A robot's wrist hangs on a reducer that cannot bolt directly to the forearm. This piece joins them, and the complete wrist must come off without opening the reducer.

Datum: the forearm's front face, on the common axis; angles from the top.
- Forearm: outside 200, pilot bore 158, 8 deep; twelve M6 threads at radius 93, ±12, ±25 and ±38° about top and bottom.
- Reducer: body 139.9 across, reaching 35 back from its flange; flange 175 across, 14 thick, with twelve M6 on 158 mm, the first at the top.
- A 6 mm zeroing pin, 12 long, stands 6 proud of this piece's own front face at the top, radius 94.
- Torque 560 N m at peak; bending about 500 N m.
- Built 1,000 times a year.

A plain ring in 6061-T6, turned from tube, holds both pilots in line. A spigot of 157.9 mm, 6 mm long, enters the forearm. The 140 mm bore takes the reducer's body. The ring is 35 mm thick, exactly the length of that body, so the reducer ends flush with the forearm's face.

The outside matches the forearm at 200 mm. Twelve clearance holes at radius 93 let long M6 screws pass right through. Their 10 mm heads come in to radius 88 and just miss the reducer's flange at 87.5. They can therefore be undone with the reducer in place, and the wrist comes away whole.

The reducer's own screws have threads 16 mm deep in the front face. At 10 kN each, the outer screws hold 12 x 10 kN x 0.15 x 93 mm = 1,670 N m by friction, three times the peak torque.

The zeroing pin sits in a reamed hole between the two top screws.

The part in CadQuery (millimetres):

```python
"""Wrist adaptor. z runs forward from the forearm's front face, and x points to the top."""

import math
import cadquery as cq

EASY = 0.1
ARM_D = 200
ADAPTOR_L = 35


def polar(r, angle):
    return r * math.cos(math.radians(angle)), r * math.sin(math.radians(angle))


PITCH = {6: 1}
CLEAR = {6: 6.6}
LEAD = 0.5  # lead-in chamfer of seats and shaft ends
POINT = 0.18  # of a 140 degree drill, in diameters

NOTCH_PIN = (6, 12)  # diameter and length
NOTCH_PROUD = 6  # of the notch pin
NOTCH_X = 94

BOLTS_4 = 158
PILOT_4 = 140
ADAPTOR_BOLTS = [polar(93, side + angle) for side in (0, 180) for angle in (-38, -25, -12, 12, 25, 38)]  # where a driver can pass the wrist
SPIGOT_L = 6


def drill(d, depth, pilot, deep):
    """A blind hole's cutter, down from the origin: d to depth, then the pilot drill to its full depth and point."""
    return (
        cq.Workplane("XZ")
        .polyline([
            (0, 0),
            (d / 2, 0),
            (d / 2, -depth),
            (pilot / 2, -depth),
            (pilot / 2, -deep),
            (0, -deep - POINT * pilot),
        ])
        .close()
        .revolve(360, (0, 0), (0, 1))
        .val()
    )


# The body of a turned piece, as (radius, z)
spigot_r, arm_r, bore_r = (BOLTS_4 - EASY) / 2, ARM_D / 2, PILOT_4 / 2
adaptor = (
    cq.Workplane("XZ")
    .polyline([
        (spigot_r - LEAD, -SPIGOT_L),
        (spigot_r, -SPIGOT_L + LEAD),
        (spigot_r, 0),
        (arm_r - LEAD, 0),
        (arm_r, LEAD),
        (arm_r, ADAPTOR_L - LEAD),
        (arm_r - LEAD, ADAPTOR_L),
        (bore_r + LEAD, ADAPTOR_L),
        (bore_r, ADAPTOR_L - LEAD),
        (bore_r, -SPIGOT_L + LEAD),
        (bore_r + LEAD, -SPIGOT_L),
    ])
    .close()
    .revolve(360, (0, 0), (0, 1))
)

# forearm
adaptor = (
    adaptor.faces(">Z").workplane(origin=(0, 0, 0))
    .pushPoints(ADAPTOR_BOLTS)
    .hole(CLEAR[6])
)

# reducer 4, tapped
tapped = drill(6, 16, 6 - PITCH[6], 16 + 2.5 * PITCH[6])
adaptor = (
    adaptor.faces(">Z").workplane(origin=(0, 0, 0))
    .polarArray(BOLTS_4 / 2, 0, 360, 12)
    .cutEach(lambda loc: tapped.moved(loc), True)
)

# notch pin, reamed
pin_d, pin_l = NOTCH_PIN
pin_depth = pin_l - NOTCH_PROUD
reamed = drill(pin_d, pin_depth, pin_d - 0.2, pin_depth + 0.55)
adaptor = adaptor.cut(cq.Workplane(obj=reamed).translate((NOTCH_X, 0, ADAPTOR_L)))

result = adaptor
```
